- Central chassis of a 1:12 radio-controlled crawler, 60,000 a year. It carries battery, electronics, body and two sprung axles.
- Datum: vehicle centre at floor level; x left, y rearward, z up, in mm.
- Link balls at (±31, ±39, 80) and (±19, ±39, 104); strut balls at (±35, −53, 123) and (±35, 55.2, 123). Each turns on a 2.6 tapping screw along x and seats 4.2 inboard of its centre.
- Loads: 14 N along y at each lower ball; 3.4 N from each strut, plus knocks.
- Battery 58.2 × 52 × 14.6, from below, resting on a door at z = 77.1.
- The door hooks in at the front with two tabs, 8 wide, at x = ±12; an M3 screw at (21, 26.6) holds it, in an insert 4 long.
- Battery plug with its socket, 22 × 5.2 × 10.2, on edge on the door at (−5, 26.2). The socket's lead goes up through the deck to the board with a 7.9 × 8.5 supply plug fitted.
- Board 52 × 35, underside at z = 100, screws at (−22.5, −16.3) and (22.5, 12.3).
- Cover over the board, underside at z = 123, screws at (±26, ±26).
- Body posts, 6 across behind a short lead-in, end at (±36.4, ±23, 103); side pods screw on from below at (±36.4, −8, 101).
- Switch at the rear, screws 17 apart, z = 115.5.
- Leads enter front and rear with 7.4 × 5.8 plugs fitted.

Battery from below and board from above suggest two open rooms, back to back on one deck. The deck, 1.6 mm thick at z = 94.5, stiffens the box and keeps the pack away from the board.

I mould it in ABS, 64 mm square. The mould parts at side shelves at z = 101, and the outside drafts both ways from there. The shelves reach x = ±40.7 and take the body posts and the pods' screws.

The link balls get ears 6.4 mm wide on the end walls; slides form these walls, and more slides the screw holes. The strut balls hang 21 and 23 mm out from the walls, so each arm has a web below it, 17 mm deep at the wall.

Ribs in the bay stand 59 mm apart, which leaves the pack 0.4 mm a side. The plugs measure 9.4 mm over their diagonal, so the lead holes are 10 mm.

The model, in CadQuery:

```python
"""Tub."""

from math import dist, radians, sqrt, tan
import cadquery as cq

WALL = 1.6
DRAFT = 0.6
COVE, ROOM_CORNER = WALL / 2, 1.4  # inside corners: where walls meet a floor, and between walls at a room's mouth
PILOT, CLEAR, BOSS = 2.0, 2.8, 5.4  # for 2.6 mm tapping screws
SMALL_PILOT = 1.55
SMALL_BOSS = 4.4
AXLE_Y, AXLE_Z = 102, 52
BALL_HALF = 4.2
LOWER_TUB = (31, -39, 80)
UPPER_TUB = (19, -39, 104)
FRONT_FOOT, REAR_FOOT, FRONT_TOWER = (42, 14, 12.5), (49, 14, 12.5), (35, -53, 123)
TUB_HALF, TUB_BOTTOM, TUB_SPLIT, TUB_TOP, ROOM_HALF, BAY_HALF = 32, 74, 101, 127, 30.3, 30.1
DOOR_Z, DECK_Z, BOARD_Z, COVER_Z = 75.5, 94.5, 100, 123
PACK, PACK_Y, PACK_ROOM = (58.2, 52, 14.6), -3.6, 59  # four of the largest AA cells (IEC R6, 14.5 x 50.5) in their sleeve
DOOR_SCREW = (21, 26.6)
DOOR_TABS = (-12, 12)
DOOR_LUG = (6.2, 4.4)
INSERT = (4, 4)
PLUG = (22, 5.2, 10.2)
PLUG_AT = (-5, 26.2)
DECK_SLOT = (-9, 22)
BOARD_Y = -2
BOARD_HOLES = [(-22.5, -14.3), (22.5, 14.3)]
REST_AT, REST_D = (-1.5, 12.5), 3  # a post under the board takes the push on the switch and supply plugs
COVER_POST = 26
SWITCH_Z = 115.5
SWITCH_EARS = 17
FRONT_WIRES_Z, REAR_WIRES_Z = 114, 104
GROMMET_HOLE = 10
GROMMET_Y = 31.6
TOWER_WEB = 17  # it ends above the head of the upper link's screw
SHELF_X, SHELF_T, BODY_POST, POD_SCREW_Y = 40.7, 2, (36.4, 23), -8
PLANES = {"X": "YZ", "Y": "XZ", "Z": "XY"}  # sketch axes: (y, z), (x, z), (x, y)


def slope(length, angle=DRAFT):
    return abs(length) * tan(radians(angle))


def both(points):
    return [(s * p[0], *p[1:]) for p in points for s in (1, -1)]


def outline(points, r=0):
    """A polygon; a third number on a point is that corner's radius."""
    sketch = cq.Sketch().polygon([p[:2] for p in [*points, points[0]]])
    for p in points:
        if radius := p[2] if len(p) > 2 else r:
            corner = cq.selectors.NearestToPointSelector((*p[:2], 0))
            sketch = sketch.reset().vertices(corner).fillet(radius)
    return sketch.reset()


def block(u0, u1, v0, v1, r=0):
    return outline([(u0, v0), (u1, v0), (u1, v1), (u0, v1)], r)


def discs(d, *centres):
    return cq.Sketch().push(list(centres)).circle(d / 2).reset()


def prism(sketch, axis, start, end, draft=0):
    """The sketch carried along an axis; with draft it narrows toward the end."""
    origin = tuple(start if axis == a else 0 for a in "XYZ")
    length = start - end if axis == "Y" else end - start
    return cq.Workplane(PLANES[axis], origin=origin).placeSketch(sketch).extrude(length, taper=draft)


def hollow(sketch, axis, mouth, floor, draft=DRAFT, cove=COVE):
    """The room in a moulding: a drafted prism that is rounded where its walls meet its floor."""
    room = prism(sketch, axis, mouth, floor, draft)
    return room.faces((">" if floor > mouth else "<") + axis).edges().fillet(cove)


def turned(profile, axis, centres):
    """Revolves points (radius, place along the axis, corner radius) about each centre."""
    section = outline([(p[0], -p[1] if axis == "Y" else p[1], *p[2:]) for p in profile])
    solid = cq.Workplane("XZ").placeSketch(section).revolve(360, (0, 0, 0), (0, 1, 0)).val()
    return cq.Workplane(PLANES[axis]).pushPoints(centres).eachpoint(lambda loc: solid.moved(loc), True)


def hole(d, axis, mouth, end, centres, lead=0.3, grips=False):
    """A cored hole with a lead-in; a deep one has draft, unless it grips a pin or bears on one."""
    way, r = (1 if end > mouth else -1), d / 2
    taper = slope(end - mouth) / 2 if abs(end - mouth) > 3 and not grips else 0
    return turned([(0, mouth), (r + taper + lead, mouth), (r + taper, mouth + way * lead), (r - taper, end), (0, end)], axis, centres)


def boss(d, axis, foot, tip, centres):
    """A round boss with draft, d across at its foot, where it runs into the wall with a cove."""
    r, rim, buried = d / 2, d / 2 + COVE + 0.1, foot - (COVE if tip > foot else -COVE)
    return turned([(0, buried), (rim, buried), (rim, foot), (r, foot, COVE), (r - slope(tip - foot), tip), (0, tip)], axis, centres)


STRUT_L = dist((FRONT_FOOT[0], FRONT_FOOT[1] - AXLE_Y, FRONT_FOOT[2] + AXLE_Z), FRONT_TOWER)
REAR_TOWER = (FRONT_TOWER[0], AXLE_Y - REAR_FOOT[1] - sqrt(STRUT_L**2 - (REAR_FOOT[0] - FRONT_TOWER[0]) ** 2 - (FRONT_TOWER[2] - AXLE_Z - REAR_FOOT[2]) ** 2), FRONT_TOWER[2])
COVER_SCREW_PLACES = [(x, y) for x in (-COVER_POST, COVER_POST) for y in (-COVER_POST, COVER_POST)]
BOARD_SCREW_PLACES = [(x, y + BOARD_Y) for x, y in BOARD_HOLES]
BODY_POST_PLACES = both([BODY_POST, (BODY_POST[0], -BODY_POST[1])])
EAR_W = 6.4
WIRE_HOLES = [(-1, FRONT_WIRES_Z), (1, REAR_WIRES_Z)]
SWITCH_Y = TUB_HALF + 3.6  # the tops of its two bosses


def tub_balls():
    """The ball centres on the tub's left side, front and rear."""
    return [(x, s * y, z) for x, y, z in (LOWER_TUB, UPPER_TUB) for s in (1, -1)] + [FRONT_TOWER, REAR_TOWER]


def tub_rooms():
    """The board's room above the deck and the battery bay under it."""
    return [hollow(block(-half, half, -half, half, ROOM_CORNER), "Z", mouth, floor) for half, mouth, floor in ((ROOM_HALF, TUB_TOP, DECK_Z + WALL), (BAY_HALF, TUB_BOTTOM, DECK_Z))]


plan, bay, deck = block(-TUB_HALF, TUB_HALF, -TUB_HALF, TUB_HALF, 2), BAY_HALF, DECK_Z + WALL
inner, door_top, pack_end = ROOM_HALF, DOOR_Z + WALL, PACK_Y + PACK[1] / 2 + 0.2
screw_x, lug_top = DOOR_SCREW[0], door_top + DOOR_LUG[1]
low, high, on_wall = TUB_SPLIT, TUB_SPLIT + SHELF_T, lambda z, *cove: (TUB_HALF - slope(z - TUB_SPLIT), z, *cove)
shelf = [(TUB_HALF - 1, low - 1), on_wall(low - 1), on_wall(low, COVE), (SHELF_X, low), (SHELF_X, high), on_wall(high, COVE), on_wall(high + 1), (TUB_HALF - 1, high + 1)]

tub = prism(plan, "Z", TUB_SPLIT, TUB_TOP, DRAFT)
tub = tub.union(prism(plan, "Z", TUB_SPLIT, TUB_BOTTOM, DRAFT))
for s in (1, -1):
    tub = tub.union(prism(outline([(s * x, *rest) for x, *rest in shelf]), "Y", -28, 28))
    tub = tub.union(prism(block(s * (TUB_HALF - 1), s * (TUB_HALF + 1.2), -28, -20, 0.8), "Z", TUB_SPLIT, TUB_BOTTOM, DRAFT))  # a pilaster under the front body post
    for x, y, z in tub_balls():  # ears for the links, towers for the struts
        way, face = (1 if y > 0 else -1), x - BALL_HALF
        root, tip = way * (TUB_HALF - 1), y + way * 3.2
        wide = slope(y - root)
        tub = tub.union(prism(block(s * (face - EAR_W - wide), s * (face + wide), z - 2.7 - wide, z + 2.7 + wide, 1), "Y", root, tip, DRAFT))
        if z == FRONT_TOWER[2]:
            middle = face - EAR_W / 2
            web = prism(block(s * (middle - 1.2), s * (middle + 1.2), z - 24, z), "Y", root, tip, DRAFT)
            tub = tub.union(web.intersect(prism(outline([(root, z), (root, z - TOWER_WEB), (y, z - 2), (y, z)]), "X", -50, 50)))
for x, y in BODY_POST_PLACES:  # sockets for the cockpit's posts
    s = 1 if x > 0 else -1
    socket = outline([(s * (TUB_HALF - 1), y - 4.3), (s * SHELF_X, y - 4.3, 4.2), (s * SHELF_X, y + 4.3, 4.2), (s * (TUB_HALF - 1), y + 4.3)])
    tub = tub.union(prism(socket, "Z", TUB_SPLIT, TUB_SPLIT + 8, DRAFT))
tub = tub.union(prism(discs(BOSS, *both([(BODY_POST[0], POD_SCREW_Y)])), "Z", TUB_SPLIT, TUB_SPLIT + 8, DRAFT))
tub = tub.union(prism(discs(SMALL_BOSS, *both([(SWITCH_EARS / 2, SWITCH_Z)])), "Y", TUB_HALF - 1, SWITCH_Y, DRAFT))
for room in tub_rooms():
    tub = tub.cut(room)

# battery bay
for s in (1, -1):
    for y in (-20, 12):
        tub = tub.union(prism(block(s * PACK_ROOM / 2, s * (bay + 0.8), y - 0.7, y + 0.7), "Z", DECK_Z, door_top, DRAFT))
tub = tub.union(prism(block(-bay - 0.8, -27, pack_end, pack_end + 1.4), "Z", DECK_Z, door_top, DRAFT))  # it stops the pack, as does the insert's boss
tub = tub.union(prism(block(screw_x - INSERT[0], screw_x + INSERT[0], pack_end, bay + 0.8, 1), "Z", DECK_Z, lug_top, DRAFT))
tub = tub.cut(hole(INSERT[0], "Z", lug_top, lug_top + INSERT[1] + 1.5, [DOOR_SCREW], grips=True))
tub = tub.cut(prism(discs(INSERT[0] + 0.6, DOOR_SCREW), "Z", deck, lug_top + INSERT[1] + 3, DRAFT))
tub = tub.union(prism(block(PLUG_AT[0] - 9, PLUG_AT[0] + 9, bay - 5.4, bay - 4, 0.5), "Z", DECK_Z, door_top + PLUG[2] + 0.1, DRAFT))  # keeps the plug at the mouth
tub = tub.cut(prism(block(-bay, bay, bay - 2, TUB_HALF + 1), "Z", TUB_BOTTOM, door_top))
for x in DOOR_TABS:
    tub = tub.cut(prism(block(x - 4.2, x + 4.2, DOOR_Z - 0.1, door_top + 0.1), "Y", -TUB_HALF, -bay + 0.5))
x, y = DECK_SLOT
tub = tub.cut(prism(block(x - 5.5, x + 5.5, y - 6.5, y + 2.6, 1.5), "Z", DECK_Z, deck))  # the supply plug passes through it

# posts for the board and its cover, ways for the leads and the switch
tub = tub.union(prism(discs(SMALL_BOSS + 0.6, *BOARD_SCREW_PLACES), "Z", deck, BOARD_Z, DRAFT))
tub = tub.cut(hole(SMALL_PILOT, "Z", BOARD_Z, DECK_Z, BOARD_SCREW_PLACES))
tub = tub.union(boss(REST_D, "Z", deck, BOARD_Z, [REST_AT]))
tub = tub.union(prism(discs(SMALL_BOSS + 0.3, *COVER_SCREW_PLACES), "Z", deck, COVER_Z, DRAFT))
for x, y in COVER_SCREW_PLACES:
    tub = tub.union(prism(block(x, x * (inner + 0.4) / COVER_POST, y - 0.8, y + 0.8), "Z", deck, COVER_Z, DRAFT))
tub = tub.cut(hole(SMALL_PILOT, "Z", COVER_Z, COVER_Z - 8, COVER_SCREW_PLACES))
for way, z in WIRE_HOLES:
    tub = tub.cut(prism(discs(GROMMET_HOLE, (0, z)), "Y", way * TUB_HALF, way * (inner - 1)))
    tub = tub.cut(prism(discs(GROMMET_HOLE + 4.6, (0, z)), "Y", way * TUB_HALF, way * GROMMET_Y))
tub = tub.cut(prism(block(-6.1, 6.1, SWITCH_Z - 3.3, SWITCH_Z + 3.3), "Y", TUB_HALF, inner - 1))
tub = tub.cut(hole(SMALL_PILOT, "Y", SWITCH_Y, inner - 1, both([(SWITCH_EARS / 2, SWITCH_Z)])))
tub = tub.cut(hole(6.3, "Z", TUB_SPLIT + 8, TUB_SPLIT + SHELF_T, BODY_POST_PLACES))
tub = tub.cut(prism(discs(CLEAR, *BODY_POST_PLACES), "Z", TUB_SPLIT, TUB_SPLIT + SHELF_T))
tub = tub.cut(hole(PILOT, "Z", TUB_SPLIT, TUB_SPLIT + 8, both([(BODY_POST[0], POD_SCREW_Y)])))
for x, y, z in tub_balls():
    for s in (1, -1):
        tub = tub.cut(prism(discs(PILOT, (y, z)), "X", s * (x - BALL_HALF + 1), s * (x - BALL_HALF - EAR_W - 1)))

result = tub
```
